This part holds a belt drive's gearmotor and slides to tension the belt. It lies on the ends of two 10 mm cheeks, 36.5 mm above and below the motor's axis, with M4 threads 10.5 mm to the left of that axis and 9.5 to the right; the cheeks' right-hand faces are 14.5 mm to the right, and the part must move 6.5 mm left and 1.5 right. Depths from the cheek ends: a base plate 66 mm in front; behind, a 75.6 mm pulley from 16 mm on, centred 63.5 mm to the left, and the belt from 21.7 to 30.7 mm. The motor is 32 mm across and 79 long, with a 20 mm pilot and four M3 threads on a 26 mm circle, the first at 45°; the belt pulls it left with up to 135 N, and its shaft allows 2.2 N m at the face. We build 200 a year.

The motor must sit far enough back to miss the base plate and to keep the belt close to its face. A plain 10.5 mm plate with a 3 mm motor seat does neither: the motor would overrun the base plate by 5.5 mm, and the belt would load the shaft with 2.5 N m.

So a hollow boss, 7.5 mm high, carries the seat. The motor then ends 2 mm short of the plate, and the shaft sees 135 N × 11.2 mm = 1.5 N m. The boss is 37 mm across, which clears the large pulley by 0.7 mm when the belt is slack.

It's milled from 6061: slideway, 62.8 mm guide tongue and motor pocket in one set-up, so the motor stands square. Four slots give the travel, with pockets that sink the clamp screws. A lip on the right, 8.5 mm thick, holds two M4 screws that push on the cheeks and draw the motor outward.

The part in FreeCAD (millimetres):

```python
"""Motor carrier. Origin on the motor's axis; the face that slides on the cheeks is z = 0, and the lip stands on it.

z points toward the base plate. The constants for places to the right count from the large pulley's axis,
and those that end in _Y are depths behind the front face of the base plate, which is 8 mm thick.
"""

import math
import FreeCAD as App
import Part
from FreeCAD import Vector

EDGE = 0.3  # broken edge
CLEARANCE = {3: 3.4, 4: 4.5, 5: 5.5}
MOTOR_X = 63.5  # centre distance of this belt
MOUNT_Z = 36.5
CHEEK_T = 10
CHEEK_END_Y = 74
CARRIER_LEFT, CARRIER_RIGHT, CARRIER_T, LIP_X, LIP_H = 43.5, 93, 10.5, 84.5, 10.5
CARRIER_H = 2 * MOUNT_Z + CHEEK_T
TONGUE_L, TONGUE_W, TONGUE_H = 28, 2 * MOUNT_Z - CHEEK_T - 0.2, 1  # guides the carrier between the cheeks
CLAMP_XS, SLACK, TAKE_UP = (53, 73), 6.5, 1.5  # the carrier's travel toward the large pulley and away from it
CLAMP_POCKET_W, CARRIER_FLOOR = 8.3, 4
BOSS_D, BOSS_H, BOSS_FLOOR, MOTOR_POCKET_D = 37, 7.5, 3, 32.5  # a hollow boss on the carrier's rear brings the gearhead up to the belt
TENSION_Y = 67.6
MOTOR_PILOT_D = 20
MOTOR_CIRCLE = 26
MOTOR_SCREWS = 4
MOTOR_Y = CHEEK_END_Y + CARRIER_T + BOSS_H - BOSS_FLOOR


def polar(radius, angle):
    return radius * math.cos(math.radians(angle)), radius * math.sin(math.radians(angle))


def ring(circle, count, start=0):
    return [polar(circle / 2, start + 360 * k / count) for k in range(count)]


def slot(x, y, z, travel, width, depth):
    """Slot along x, centred on (x, y), from z down by depth; travel is the distance between its end centres."""
    a, r = travel / 2, width / 2
    outline = Part.Wire([
        Part.LineSegment(Vector(x - a, y - r, z), Vector(x + a, y - r, z)).toShape(),
        Part.Arc(Vector(x + a, y - r, z), Vector(x + a + r, y, z), Vector(x + a, y + r, z)).toShape(),
        Part.LineSegment(Vector(x + a, y + r, z), Vector(x - a, y + r, z)).toShape(),
        Part.Arc(Vector(x - a, y + r, z), Vector(x - a - r, y, z), Vector(x - a, y - r, z)).toShape(),
    ])
    return Part.Face(outline).extrude(Vector(0, 0, -depth))


MOTOR_HOLES = ring(MOTOR_CIRCLE, MOTOR_SCREWS, 45)
CLAMP_HOLES = [(x, side * MOUNT_Z) for side in (1, -1) for x in CLAMP_XS]
CLAMP_SLOTS = [(x - MOTOR_X + (SLACK - TAKE_UP) / 2, z) for x, z in CLAMP_HOLES]

left, right, lip = CARRIER_LEFT - MOTOR_X, CARRIER_RIGHT - MOTOR_X, LIP_X - MOTOR_X
rear = -CARRIER_T - BOSS_H
seat = CHEEK_END_Y - MOTOR_Y

carrier = Part.makeBox(right - left, CARRIER_H, CARRIER_T, Vector(left, -CARRIER_H / 2, -CARRIER_T))
carrier = carrier.multiFuse([
    Part.makeBox(right - lip, CARRIER_H, LIP_H, Vector(lip, -CARRIER_H / 2, 0)),
    Part.makeBox(TONGUE_L, TONGUE_W, TONGUE_H, Vector(left, -TONGUE_W / 2, 0)),
    Part.makeCylinder(BOSS_D / 2, BOSS_H, Vector(0, 0, rear)),
]).removeSplitter()

carrier = carrier.cut(Part.makeCylinder(MOTOR_POCKET_D / 2, CARRIER_T + BOSS_H, Vector(0, 0, seat)))
carrier = carrier.cut(Part.makeCylinder(MOTOR_PILOT_D / 2, seat - rear + 1, Vector(0, 0, rear - 1)))
carrier = carrier.cut(Part.makeCone(MOTOR_PILOT_D / 2, MOTOR_PILOT_D / 2 + EDGE, EDGE, Vector(0, 0, seat - EDGE)))
for x, y in MOTOR_HOLES:
    carrier = carrier.cut(Part.makeCylinder(CLEARANCE[3] / 2, seat - rear + 2, Vector(x, y, rear - 1)))

for x, y in CLAMP_SLOTS:
    carrier = carrier.cut(slot(x, y, 0, SLACK + TAKE_UP, CLEARANCE[4], CARRIER_T))
    carrier = carrier.cut(slot(x, y, -CARRIER_FLOOR, SLACK + TAKE_UP, CLAMP_POCKET_W, CARRIER_T))

for side in (1, -1):
    start = Vector(lip, side * MOUNT_Z, CHEEK_END_Y - TENSION_Y)
    carrier = carrier.cut(Part.makeCylinder(4 / 2, right - lip, start, Vector(1, 0, 0)))

result = carrier
Part.show(result)
```
